A lamp inside the base of a toy robot shines up through a hole in the front of the white ABS shell. This piece covers the hole. Heights are from the floor, and distances from the lamp's vertical axis.
- The shell there is part of a cylinder of 29 mm radius. Its axis runs sideways, 21.9 mm behind the lamp and 48.5 mm up.
- The cylinder is 26 mm wide, centred on the lamp. It ends 71.9 mm up. Above that the shell follows a flatter cylinder of 40.5 mm radius, whose axis is 23.5 mm behind the lamp and 36 mm up.
- The hole is vertical, 7 mm in diameter, on the lamp's axis.
- The shell is 2.1 mm thick up to that change of curve. Above it the shell thins, to 1.9 mm at 72.5 mm up and 1.5 mm from 74 mm up. It may be recessed for a seat, but 1 mm must remain.
- The shell's mould opens vertically, and the seat must release with it.
- The piece looks dark when the lamp is off and lets the flash through.
- It stays on for the toy's life in a child's hands.
- 100,000 a year.

The piece has to pass light, look dark and stay fixed to ABS, so I mould it in tinted, translucent ABS and cement it. It is 15 mm wide and about 21 mm long. That leaves 4 mm beside the hole and at least 2.5 mm at its ends for cement.

Both faces follow the shell's curve, at radii of 28.1 and 29.5 mm, so the wall is an even 1.4 mm. It sits in a 1 mm recess, which leaves 1.1 mm of shell, and stands 0.4 mm proud. At the upper edge, where the shell falls away to its flatter curve, that grows to nearly 0.7 mm. The shell is only 1.9 mm thick there, but the recess is only 0.8 mm deep, so 1.1 mm remains there too.

The lower edge is cut level and the upper edge plumb. Edges square to the curve would make a seat that hooks the vertically opening mould. These two let it release without a slide. The corners are rounded at 1.6 mm.

The model, in CadQuery:

```python
"""Base window. Z is the height from the floor, the front faces -y, and the lamp's axis stands at x = 0, y = -23.5."""

import cadquery as cq

FACE = "XZ"                                                     # seen from the front
FLANK, PLAN = "YZ", "XY"
WINDOW_SUNK, WINDOW_PROUD = 1, 0.4
RAMP = [(-30.6, 50), (-25.2, 65.4), (-12, 75.6)]
BASE_WINDOW_HALF_WIDTH = 7.5
BASE_WINDOW_BOTTOM = 55.5
BASE_WINDOW_BACK = -17.5


def ramp(inset, half_width):
    """The cylinder that the shell follows under the window, its radius reduced by inset."""
    arc = cq.Edge.makeThreePointArc(*[cq.Vector(y, z, 0) for y, z in RAMP])
    centre = arc.arcCenter()
    return (
        cq.Workplane(FLANK)
        .center(centre.x, centre.y)
        .circle(arc.radius() - inset)
        .extrude(half_width, both=True)
    )


def base_window_prism(grow):
    """Its lower edge is level and its upper edge plumb, so that the seat draws with the base."""
    width = 2 * (BASE_WINDOW_HALF_WIDTH + grow)
    front = (
        cq.Workplane(FACE)
        .workplane(offset=10)
        .center(0, BASE_WINDOW_BOTTOM - grow + 15)
        .rect(width, 30)
        .extrude(30)
        .edges("|Y")
        .fillet(1.6)
    )
    plan = (
        cq.Workplane(PLAN)
        .workplane(offset=50)
        .center(0, BASE_WINDOW_BACK + grow - 15)
        .rect(width + 0.2, 30)
        .extrude(30)
        .edges("|Z")
        .fillet(1.6)
    )
    return front.intersect(plan)


window = (
    base_window_prism(0)
    .intersect(ramp(-WINDOW_PROUD, 20))
    .cut(ramp(WINDOW_SUNK - 0.03, 21))
)

result = window
```
